- Joins the wire-rope stem of a climbing cam to the axle that carries its four lobes.
- Datum: the axle's axis, at the middle of its length. The stem runs straight up from it.
- Axle: 10.94 mm diameter over its plating, free to turn in this part.
- Lobes sweep past on both sides, with their faces 3.5 mm from the middle.
- Rope: stainless, 4.8 mm nominal, up to 7% over size as sold. It has to be anchored here for good.
- A trigger slider with a 5.3 mm bore runs on the rope and comes to rest on this part's top, 20.5 mm above the axle.
- Load: 10 kN along the stem without breaking, and 5 kN on every unit before dispatch.
- Rain, grit and salt air.
- 1,500 a year.

The rope end decides the shape. A brazed socket needs no more width than the rope and a wall, so the part is turned from 304 stainless bar, with two flats milled and the cross bore reamed. It is passivated after brazing.

- **Socket:** 5.2 mm bore, which still takes a rope of 5.14 mm. At 14 mm deep the braze sees 10 kN / (π × 4.8 × 14) = 47 MPa. A 1.5 mm cross hole at the floor vents it and shows that filler has arrived.
- **Eye:** a ball 18.6 mm across, cut to 6.8 mm, which leaves 0.1 mm to each lobe. The metal beside the 11 mm bore carries 205 MPa.
- **Neck:** 7.5 mm, flattened to 6.8 mm. Alone it would see 466 MPa against a tensile strength of 520; the brazed rope shares that load. Its end face also stops the slider.

A flare joins neck and ball without a corner.

The model, in CadQuery:

```python
"""Head fitting. A socket for the cable, flaring into a ball that takes the axle. The lobes sweep past its two flats."""

import cadquery as cq

inner_bore = 11
eye_w = 6.8
eye_r, flare_z, neck_d, neck_top = 9.3, 13, 7.5, 20.5
flare_r = (flare_z**2 + neck_d**2 / 4 - eye_r**2) / (2 * eye_r - neck_d)  # tangent to neck and ball
flare_end = cq.Vector(neck_d / 2 + flare_r, flare_z).normalized() * eye_r
socket_d, socket_depth, mouth_chamfer = 5.2, 14, 0.3  # takes a rope that is 7% over size (EN 12385-4), with room for the braze
witness_z, witness_d = 7.5, 1.5  # vents the socket, and shows that the braze has run to its floor

fitting = (
    cq.Workplane("XZ")
    .moveTo(0, -eye_r)
    .lineTo(0, neck_top)
    .lineTo(neck_d / 2, neck_top)
    .lineTo(neck_d / 2, flare_z)
    .tangentArcPoint((flare_end.x, flare_end.y), relative=False)
    .threePointArc((eye_r, 0), (0, -eye_r))
    .close()
    .revolve(360, (0, 0, 0), (0, 1, 0))
    .intersect(cq.Workplane("XY").box(3 * eye_r, eye_w, 3 * neck_top))
)
fitting = (
    fitting.faces(">Z")
    .workplane(origin=(0, 0, neck_top))
    .cskHole(socket_d, socket_d + 2 * mouth_chamfer, 90, depth=socket_depth)
)
cross_holes = (
    cq.Workplane("XZ")
    .circle(inner_bore / 2)
    .moveTo(0, witness_z)
    .circle(witness_d / 2)
    .extrude(eye_w, both=True)
)

result = fitting.cut(cross_holes)
```
